This arm turns the disconnector's shaft when the operator swings the handle. An upright rod pushes it through 90 degrees, from 45 degrees below level to 45 degrees above. The rod's stroke is 90 mm.

Datum is the axis of the shaft, which is level and 20 mm in diameter. On one face of the arm sits a boss, 36 mm across and 16 mm long, which is pinned to the shaft and takes the torque. On the other side the rod ends in a ball joint with an M10 bolt. The ball's centre stands 13 mm off the arm's face, with a spacer between.

A hard pull of 250 N on the handle gives 75 N m at the operating shaft. Its own crank is 45 mm long, so in mid-stroke the rod carries 75/0.045 = 1,670 N. At the ends of the handle's swing that crank is near dead centre, and the rod carries more. If the blades stick shut, the 240 mm of shaft between this arm and the nearest blades twists enough to let the handle move about 18 degrees, and the same pull then puts 75/(0.045 x sin 18°) = 5,400 N on the rod.

The arm works in damp indoor air. One cabinet has one, so plan for 400 a year.

A 90 mm stroke has to give 90 degrees, so the arm's length follows: 90/(2 x sin 45°) = 63.6 mm from shaft to ball bolt.

I cut it by laser from 8 mm S355 plate. The boss is welded on, both are reamed in line to 20 mm so that the shaft passes straight through, and the piece is then zinc plated against damp.

The rod pulls beside the plate, 17 mm from its mid-thickness, and so twists it with 1,670 x 17 = 28 N m. Just inside the bolt the arm is 30 mm wide, and the shear is about 28,300/(0.28 x 30 x 8²) = 53 MPa. A 4 mm plate would reach about 170 MPa there, and about 410 MPa with the blades stuck shut, while S355 yields in shear at 355/√3 = 205 MPa.

In mid-stroke the bending grows to 1,670 x 0.0636 = 106 N m at the shaft, so the arm widens toward it, to 45 mm across the bore. The bolt hole is tapped M10 through the full 8 mm.

Blades that stick shut decide the steel. The arm then stands 42 degrees below level, and the rod's 5,400 N twists it with 5,400 x cos 42° x 17 = 68 N m and bends it sideways with 5,400 x sin 42° x 17 = 61 N m. Just inside the bolt that makes 127 MPa of shear and 61,400/(30 x 8²/6) = 192 MPa of bending, together √(192² + 3 x 127²) = 292 MPa. S235 would yield at 235 MPa, so the plate is S355, which yields at 355 MPa and leaves a margin of 355/292 = 1.2.

The part in CadQuery (millimetres):

```python
"""Drive crank."""

from math import hypot
import cadquery as cq

SHAFT_D = 20
THROW = 45
ARM_T = 8  # S355 plate; S235 would yield if the blades stick shut

reach = hypot(THROW, THROW)
t = ARM_T
hole = 10

result = (
    cq.Workplane("XY")
    .polyline([(-23, -26), (reach + 12, -12), (reach + 12, 12), (-23, 26)])
    .close()
    .extrude(t)
    .edges("|Z and <X")
    .fillet(20)
    .edges("|Z and >X")
    .fillet(10)
    .faces(">Z")
    .workplane(origin=(0, 0, 0))
    .hole(SHAFT_D)
    .pushPoints([(reach, 0)])
    .hole(hole)
)
```
